A crank at the top of a robot's thigh works the knee through a rod, and you design the rod. Crank and knee lever are both 36 mm long and stay parallel; their axes are 350 mm apart.

Both ends turn on 12 mm pins, in bought bushes 14 mm outside and 12 long. At each end the rod runs in a 13 mm wide slot. The angle between rod and lever swings from 21° to 158°. At one end of that travel the rod passes the crank's post, 27 mm in diameter about the crank's axis. At the other it passes the knee's hub, which reaches 15.2 mm from the knee's axis.

The knee drive peaks at 320 N m. With the lever square to the rod that is a pull of 8.9 kN, which repeats at every step; at 21° the same torque pulls with 24.8 kN. Push is slight. Expect grit and damp. 200 a year.

At 21° the line between the pins passes the crank's axis at 36 x sin 21° = 12.9 mm, inside the post's own radius of 13.5 mm. A straight rod would hit it. So the rod bows 9 mm away from the axes. With a width of 14 mm its near edge then clears the post by 1.4 mm, and the knee's hub by about 0.3 mm at 158°.

The bow costs bending. At 8.9 kN the 14 x 12 mm section sees 53 MPa of pull and 8,900 x 9 / 392 = 204 MPa of bending, 257 MPa in all. That is a lot for aluminium under repeated load, but modest for wear steel of 450 HB.

At 21° the drive's full 320 N m would act on only 12.9 mm and pull with 24.8 kN: 148 MPa of pull and 569 MPa of bending, 717 MPa in all. The steel yields at about 1,100 MPa and bears that now and then, but at every step the rod's laser-cut edges would crack in time. So the knee drive's designer is asked to have its software hold the torque to 320 N m x the sine of the angle: 115 N m at 21° and 120 N m at 158°. That keeps the pull to 8.9 kN over the whole travel; the rod is drawn for this pull and relies on the limit. On all four wheels the knee can spare the torque: a quarter of the 95 kg robot's weight, 233 N, on a 350 mm shank takes 82 N m at most. While another leg is lifted, a leg can bear half the weight and need up to 163 N m, which the limit no longer allows beyond 149°. So the designer is also asked to let the robot step only with its knees folded less than that.

The steel comes as plate, so the rod is a flat 12 mm profile, cut by laser and painted. That leaves 0.5 mm on each side in the slots. The eyes are 24 mm across, with 5 mm of steel round the bush, and both are drilled and reamed in one jig to keep their 350 mm.

The part in build123d (millimetres):

```python
"""Knee rod. In tension under the robot's weight; bowed, to pass the crank's post and the knee's hub"""

import math
from build123d import *

THIGH_L = 350
ROD_BOW = 9
ROD_W = 14
ROD_T = 12
EYE_D = 24
ROD_BUSH = 14


def half_section(*steps):
    """Half the section of a turned piece, from corners (diameter, z) or (diameter, z, chamfer)."""
    points = []
    for before, step, after in zip(steps[-1:] + steps, steps, steps[1:] + steps[:1]):
        here = Vector(step[0] / 2, step[1])
        points += [here + (Vector(d / 2, z) - here).normalized() * step[2] for d, z, *_ in (before, after)] if len(step) > 2 else [here]
    with BuildSketch(Plane.XZ) as section:
        with BuildLine():
            Polyline(*points, close=True)
        make_face()
    return section.sketch


def belt(circles, inset=0, on=Plane.XY):
    """The outline that runs anticlockwise from arc to arc along their tangents: (x, y, radius), negative for a hollow arc."""
    circles = [(Vector(x, y), r - inset) for x, y, r in circles]
    runs = []
    for (a, ra), (b, rb) in zip(circles, circles[1:] + circles[:1]):
        heading = math.atan2((b - a).Y, (b - a).X) - math.asin((rb - ra) / (b - a).length)
        out = Vector(math.sin(heading), -math.cos(heading))
        runs.append((a + out * ra, b + out * rb))
    with BuildSketch(on) as shape:
        with BuildLine():
            for (start, end), (onward, _) in zip(runs, runs[1:] + runs[:1]):
                Line(start, end)
                TangentArc(end, onward, tangent=end - start)
        make_face()
    return shape.sketch


def spots(points, z, up=1, on=Plane.XY):
    """Places on the face at height z of a plane, with their z pointing out of the piece."""
    return [on.location * Pos(x, y, z) * Rot(0 if up > 0 else 180, 0, 0) for x, y in points]


def cut_at(places, *steps):
    """Takes a turned shape out of the piece at each place."""
    tool = Solid.revolve(half_section(*steps).face(), 360, Axis.Z)
    add([tool.moved(place) for place in places], mode=Mode.SUBTRACT)


def drilled(places, d, depth, point=False):
    cut_at(places, (0, 0), (d, 0), (d, -depth), (0, -depth - point * d / 2 * math.tan(math.radians(31))))


front, back, eye = ROD_W / 2 - ROD_BOW, -ROD_W / 2 - ROD_BOW, EYE_D / 2
with BuildPart() as rod:
    extrude(belt([(0, 0, eye), (30, back + 30, 30), (THIGH_L - 30, back + 30, 30), (THIGH_L, 0, eye), (THIGH_L - 28, front + 20, -20), (28, front + 20, -20)]), ROD_T / 2, both=True)
    drilled(spots([(0, 0), (THIGH_L, 0)], ROD_T / 2), ROD_BUSH, ROD_T)

result = rod.part
```
